The lower half of a drone's motor pod must clamp the arm with the motor base above it, and protect and cool a speed controller. From the point where rotor and arm axes cross, x outward and z up, the base ends at z = 0 in a 90 mm round with a 54 mm wide neck to x = -50, and has 4.5 mm holes at x = -60 and -83, y = ±27.5; the arm tube, 40 mm outside and 37 mm inside, ends at x = -50 and has a 6.1 mm hole underneath at x = -71. The controller, a 76 mm round trimmed to 68 × 64 mm, has its hot underside at z = -15 and a 26 mm wide lamp pointing down at x = -35, under which a lens, 26 mm along x and 46 mm across, is sealed to the shell's underside, while a fan in the rotor draws about 3 L/s upward; the rotor lifts 161 N, half the pods carry a 0.2 kg spray drop on an M6 stud on the rotor axis, and 2,400 a year work in spray.

Clamp, heat sink and cover in one piece, 2,400 times a year, suits an A380 die casting. Walls are 2.5 mm, with 2° of draft outside and 2.5° inside. The 1.5 mm step that stops the tube at x = -50 is some 20 mm deep, and upright it would drag on the die: it leans outward by 2° as it rises, which is 0.7 mm at the parting and leaves 1.8 mm of wall there. The tube meets it at the bottom.

The saddle grips 42 mm of tube. Lift at the rotor axis turns the clamp by 161 N × 71 mm = 11.4 N m, which four M4 screws hold in tapped bosses under the ears. The shell stops 0.4 mm short of the base, so the screws squeeze the tube and not the parting faces. A cast peg enters the tube's hole and keeps the rotor upright.

Four ribs and a central boss rise from the floor to z = -15 and meet the controller. Heat-conducting paste on their tops fills what the casting leaves uneven, and so they take its heat. The boss also gives the M6 stud 8 mm of thread, where the floor alone has 2.5 mm.

Seven slots in the floor, about 630 mm² together at their narrowest, let in 3 L/s at some 5 m/s and let water out. A 10 × 32 mm window passes the lamp. Powder coating resists the spray.

The model, in CadQuery:

```python
"""Pod shell."""

from math import radians, sqrt, tan
import cadquery as cq

BOTH = (1, -1)
MOTOR_OUT, MOTOR_SIDE = 970, 400
ARM = MOTOR_OUT - MOTOR_SIDE
ARM_D = 40
ARM_WALL = 1.5
ARM_END = 520
POD_D, POD_WALL, POD_DRAFT = 90, 2.5, 2
POD_BOTTOM = -23
POD_GAP = 0.4
NECK_X, NECK_HALF = ARM_END - ARM, 27
SADDLE_X, SADDLE_D, EAR_HALF, EAR_THICK = -92, 45, 33, 4
CLAMP_SCREWS = [(x, side * 27.5) for x in (-60, -83) for side in BOTH]
ESC_Z = -15
PEG_X, PEG_D = -71, 6  # a peg in each half of the clamp stands in the tube, and sets the rotor upright
SHELL_VENTS = [(26, y, 20, 4) for y in (-7.5, 0, 7.5)] + [(0, side * y, length, 4) for side in BOTH for y, length in ((22.5, 38), (34, 26))]
LAMP_X = -35
STUD_D = 6


def turned(profile, x=0):
    """Revolves (radius, height) points about the upright axis at x."""
    return cq.Workplane("XZ", origin=(x, 0, 0)).polyline(profile).close().revolve(360, (0, 0), (0, 1))


def rod(x0, x1, d):
    """A round bar along the arm."""
    return cq.Workplane("YZ", origin=(x0, 0, 0)).circle(d / 2).extrude(x1 - x0)


def posts(spots, d, z0, z1):
    return cq.Workplane("XY", origin=(0, 0, z0)).pushPoints(spots).circle(d / 2).extrude(z1 - z0)


def drafted(outline, z0, z1, angle):
    """Lofts outline(inset) from z0 to z1, where the draft has drawn it in."""
    start = outline(0).moved(cq.Location((0, 0, z0)))
    end = outline(abs(z1 - z0) * tan(radians(angle))).moved(cq.Location((0, 0, z1)))
    return cq.Workplane("XY").placeSketch(start, end).loft(ruled=True)


def pad(x, y, length, width, radius):
    """A rounded rectangle, as an outline for drafted()."""
    def outline(inset):
        return (
            cq.Sketch()
            .rect(length - 2 * inset, width - 2 * inset)
            .vertices()
            .fillet(radius - inset)
            .moved(cq.Location((x, y, 0)))
        )
    return outline


def pod_plan(wall=0):
    """The round pod with its neck toward the arm, as an outline for drafted()."""
    # centre of the 8 mm fillet between neck and pod, which every inset shares
    reach = POD_D / 2 + 8
    cy = NECK_HALF + 8
    cx = -sqrt(reach**2 - cy**2)

    def outline(inset):
        inset += wall
        r = POD_D / 2 - inset
        half = NECK_HALF - inset
        tx, ty = cx * r / reach, cy * r / reach
        wire = (
            cq.Workplane("XY")
            .moveTo(NECK_X + inset, -half)
            .lineTo(cx, -half)
            .tangentArcPoint((tx, -ty), relative=False)
            .threePointArc((r, 0), (tx, ty))
            .tangentArcPoint((cx, half), relative=False)
            .lineTo(NECK_X + inset, half)
            .close()
            .val()
        )
        return cq.Sketch().face(wire)
    return outline


def half_saddle():
    """The lower half of the clamp round the arm tube, with its ears."""
    end = NECK_X + POD_WALL + 1
    middle = (SADDLE_X + end) / 2
    plan = pad(middle, 0, end - SADDLE_X, 2 * EAR_HALF, 4)
    ears = (
        cq.Workplane("XY", origin=(middle, 0, -POD_GAP))
        .rect(end - SADDLE_X + 2, 2 * (EAR_HALF + 1))
        .extrude(-EAR_THICK)
    )
    return (
        rod(SADDLE_X - 1, end + 1, SADDLE_D)
        .union(ears)
        .intersect(drafted(plan, -POD_GAP, -SADDLE_D, POD_DRAFT))
    )


def tube_seat():
    """The seat of the tube; its end leans outward as it rises, as draft on the step that stops the tube."""
    lean = tan(radians(POD_DRAFT))
    low, high = -ARM_D / 2 - 1, 1
    side_view = (
        cq.Workplane("XZ")
        .polyline([
            (SADDLE_X - 2, low),
            (NECK_X + (low + ARM_D / 2) * lean, low),
            (NECK_X + (high + ARM_D / 2) * lean, high),
            (SADDLE_X - 2, high),
        ])
        .close()
        .extrude(ARM_D, both=True)
    )
    return rod(SADDLE_X - 1, NECK_X + 2, ARM_D).intersect(side_view)


SHELL_BOSS_Z = -9.5

floor = POD_BOTTOM + POD_WALL

piece = (
    drafted(pod_plan(), -POD_GAP, POD_BOTTOM, POD_DRAFT)
    .faces("<Z")
    .edges("not <X")
    .fillet(2.5)
    .union(half_saddle())
)
for x, y in CLAMP_SCREWS:
    piece = piece.union(drafted(pad(x, y * 0.91, 9, 14, 4), -POD_GAP - 1, SHELL_BOSS_Z, POD_DRAFT))

room = drafted(pod_plan(POD_WALL), -POD_GAP, floor, POD_DRAFT + 0.5).faces("<Z").edges().fillet(1)
piece = (
    piece.cut(room)
    .cut(tube_seat())
    .cut(rod(NECK_X - 1, NECK_X + 6, ARM_D - 2 * ARM_WALL))
)

# takes the drop, and with four ribs cools the controller
piece = piece.union(turned([(0, floor), (7.5, floor), (7, ESC_Z), (0, ESC_Z)]))
for y in (-17, 17, -28, 28):
    piece = piece.union(drafted(pad(-1, y, 40, 4, 1.5), floor, ESC_Z, 5))

for vent in SHELL_VENTS:
    piece = piece.cut(drafted(pad(*vent, 1.8), floor, POD_BOTTOM, 6))

peg = turned(
    [(0, -ARM_D / 2 - 1), (PEG_D / 2 + 0.05, -ARM_D / 2 - 1), (PEG_D / 2 - 0.1, -ARM_D / 2 + 2), (0, -ARM_D / 2 + 2)],
    PEG_X,
)
piece = piece.union(peg).cut(drafted(pad(LAMP_X, 0, 10, 32, 3), floor, POD_BOTTOM, 6))

result = (
    piece.cut(posts(CLAMP_SCREWS, 4, SHELL_BOSS_Z, 0))
    .cut(posts([(0, 0)], STUD_D, POD_BOTTOM, ESC_Z))
)
```
